Front skirt and both sides of a driverless pallet truck's body; 200 a year, indoors. Datum: x toward the forks from their load face, z from the floor, y from the centre.
- Room: 900 wide, inside a bumper at x = -645; at least 25 off the floor.
- Lids at z = 942, falling 7° behind x = -145; body ends near x = -34.
- A plastic cover meets it along a line from (-612, 340), climbing 19° to x = -432, up to z = 540, then climbing 19° to x = -283.
- Corner scanners look out at z 92 to 123, from y = ±203 round to x = -420. Guards: M5 at x = -441 ±57, z = 138; lead 14 at (-441, 146).
- Right: charging terminals, 22 bores at (-261, 341 ±29), M5 at ±54; socket 42 x 28 at (-249, 477), M3 at ±27; bumper lead 10 at (-305, 62).
- Left: isolator, 54 across, at (-140, 890), M5 on a 60 square.
- Lid screws M5 at (-58, 905).

One sheet of 4.76 mm S235 makes the front and both sides, so no upright seam crosses the front. It is laser-cut flat with its openings, then rolled to a slight bow and two corners of 100 radius. The sides flare by 1.2°, to about 807 wide at the rear, well inside the 900 allowed.

The lower edge stands 30 off the floor. The upper edge follows the cover's line in front and the falling lids behind, with corners rounded to 35 inside and 20 outside where the cover's edge steps up at x = -432. The inside corner at x = -283, where the edge turns up to the lids, is sharp.

The scanners' slots run round the corners, which leaves only a 62 mm strip beneath them. On the rolls that strip would bend by itself, so a web stays across each slot and is cut out after welding. The isolator's hole is 58, which gives its body 2 mm all round. Holes for guards, charging block and isolator are tapped in the sheet; the socket and lid screws pass through clearance holes.

The model, in CadQuery:

```python
"""Hull."""

import math
import cadquery as cq

T5 = 4.76
CLEAR = {3: 3.4, 4: 4.5, 5: 5.5, 6: 6.6, 8: 9, 10: 11, 12: 13.5}  # clearance holes, ISO 273
HALF_W, FRONT, REAR, CORNER_R = 394, -612, -34, 100  # half width at the front corners
BOW_ANGLE, TOE = 6, 1.2  # the front's bow where it meets the corners; the sides' flare toward the forks, seen from above
GROUND_GAP, SKIRT_TOP, LID_Z, LID_KNEE, LID_FALL = 30, 340, 942, -145, 7
STYLE = 19  # all styling lines climb toward the forks at this angle
NOTCH_X = -432
NOTCH_Z = 540
SCAN_SLOT, HULL_FLAT = (92, 123), 8  # the flat lies between the bow and a corner
SCAN_SLOT_Y = 203
SCAN_SLOT_X = -420
EDGE_DUCT = (-305, 62)
EAR_SCREW = (-58, 905)
COVER_REAR = -283
GUARD_X = -441
GUARD = 94
GUARD_Z = 168
GUARD_EAR = 18
CHARGE_AT = (-261, 341)
BAR_PITCH = 58
BLOCK_SCREWS = 108
SOCKET_AT = (-249, 477)
SOCKET_HOLE = (42, 28)
SOCKET_SCREWS = 54
ISOLATOR_AT, ISOLATOR, ISOLATOR_HOLES = (-140, 890), (54, 50), 60


def sin(a):
    return math.sin(math.radians(a))


def cos(a):
    return math.cos(math.radians(a))


def tan(a):
    return math.tan(math.radians(a))


SLOPE = tan(STYLE)
SIDES = (-1, 1)


def on_corner(t):
    """A point of the round front corner, seen from above."""
    x = FRONT + (HALF_W - CORNER_R) * tan(BOW_ANGLE / 2) + CORNER_R
    return x - CORNER_R * cos(t), HALF_W - CORNER_R + CORNER_R * sin(t)


def flip(p):
    return p[0], -p[1]


def on_skirt(side, x, z):
    """On a flared side of the body, with z outward and y up."""
    bx, by = on_corner(90 - TOE)
    return cq.Workplane(
        cq.Plane(
            origin=(x, side * (by + (x - bx) * tan(TOE)), z),
            xDir=(-side * cos(TOE), -sin(TOE), 0),
            normal=(-sin(TOE), side * cos(TOE), 0),
        )
    )


def drill(d, place, points=((0, 0),)):
    """Tools for holes through the wall at that place."""
    return place.pushPoints(list(points)).circle(d / 2).extrude(T5 + 1, both=True)


# The body's outline from above: a bowed front, two round corners and sides that flare
a, m, b = (on_corner(t) for t in (BOW_ANGLE, 45, 90 - TOE))
bow = (a[0] - HULL_FLAT * sin(BOW_ANGLE), a[1] - HULL_FLAT * cos(BOW_ANGLE))
end = (0, b[1] - b[0] * tan(TOE))
body = (
    cq.Workplane("XY")
    .moveTo(*flip(end))
    .lineTo(*flip(b))
    .threePointArc(flip(m), flip(a))
    .lineTo(*flip(bow))
    .threePointArc((bow[0] - bow[1] * tan(BOW_ANGLE / 2), 0), bow)
    .lineTo(*a)
    .threePointArc(m, b)
    .lineTo(*end)
    .close()
    .extrude(1000)
)

# The side view, with the seam between hull and cover
lid_rear = (REAR, LID_Z - (REAR - LID_KNEE) * tan(LID_FALL))
notch_low = (NOTCH_X, SKIRT_TOP + (NOTCH_X - FRONT) * SLOPE)
side_view = (
    cq.Workplane("XZ", origin=(0, 500, 0))
    .polyline([
        (FRONT - 50, SKIRT_TOP - 50 * SLOPE),
        (FRONT - 50, GROUND_GAP),
        (REAR, GROUND_GAP),
        lid_rear,
        (LID_KNEE, LID_Z),
        (COVER_REAR, LID_Z),
        (COVER_REAR, NOTCH_Z + (COVER_REAR - NOTCH_X) * SLOPE),
        (NOTCH_X, NOTCH_Z),
        notch_low,
    ])
    .close()
    .extrude(1000)
)
for (x, z), radius in ((lid_rear, 15), ((REAR, GROUND_GAP), 5), (notch_low, 35), ((NOTCH_X, NOTCH_Z), 20)):
    side_view = side_view.edges("|Y").edges(cq.selectors.NearestToPointSelector((x, 0, z))).fillet(radius)

# the scanners look through these slots
slot_width = HALF_W + 50 - SCAN_SLOT_Y
slots = [
    cq.Workplane("XY")
    .box(SCAN_SLOT_X - FRONT + 10, slot_width, SCAN_SLOT[1] - SCAN_SLOT[0], centered=(False, True, False))
    .translate((FRONT - 10, side * (SCAN_SLOT_Y + slot_width / 2), SCAN_SLOT[0]))
    .val()
    for side in SIDES
]

# The outer skin, thickened inward
skin = cq.Shell.makeShell(body.faces("not (|Z or >X)").vals()).intersect(side_view.val()).cut(*slots)
walls = [
    face.thicken(-T5 if face.normalAt().dot(face.Center()) > 0 else T5)
    for face in skin.Faces()
]
hull = cq.Workplane(obj=walls[0].fuse(*walls[1:]).clean())

for side in SIDES:
    ear = GUARD / 2 + GUARD_EAR / 2 + 1
    hull = (
        hull.cut(drill(5, on_skirt(side, GUARD_X, GUARD_Z), [(k * ear, -30) for k in SIDES]))
        .cut(drill(14, on_skirt(side, GUARD_X, GUARD_Z - 22)))
        .cut(drill(CLEAR[5], on_skirt(side, *EAR_SCREW)))
    )

hull = (
    hull.cut(drill(10, on_skirt(-1, *EDGE_DUCT)))
    .cut(drill(ISOLATOR[0] + 4, on_skirt(1, *ISOLATOR_AT)))
    .cut(drill(5, on_skirt(1, *ISOLATOR_AT), [(i * ISOLATOR_HOLES / 2, k * ISOLATOR_HOLES / 2) for i in SIDES for k in SIDES]))
    .cut(drill(22, on_skirt(-1, *CHARGE_AT), [(0, k * BAR_PITCH / 2) for k in SIDES]))
    .cut(drill(5, on_skirt(-1, *CHARGE_AT), [(k * BLOCK_SCREWS / 2, 0) for k in SIDES]))
    .cut(drill(CLEAR[3], on_skirt(-1, *SOCKET_AT), [(k * SOCKET_SCREWS / 2, 0) for k in SIDES]))
)

socket_hole = cq.Sketch().rect(*SOCKET_HOLE).vertices().fillet(3).reset()
hull = hull.cut(on_skirt(-1, *SOCKET_AT).placeSketch(socket_hole).extrude(T5 + 1, both=True))

result = hull
```
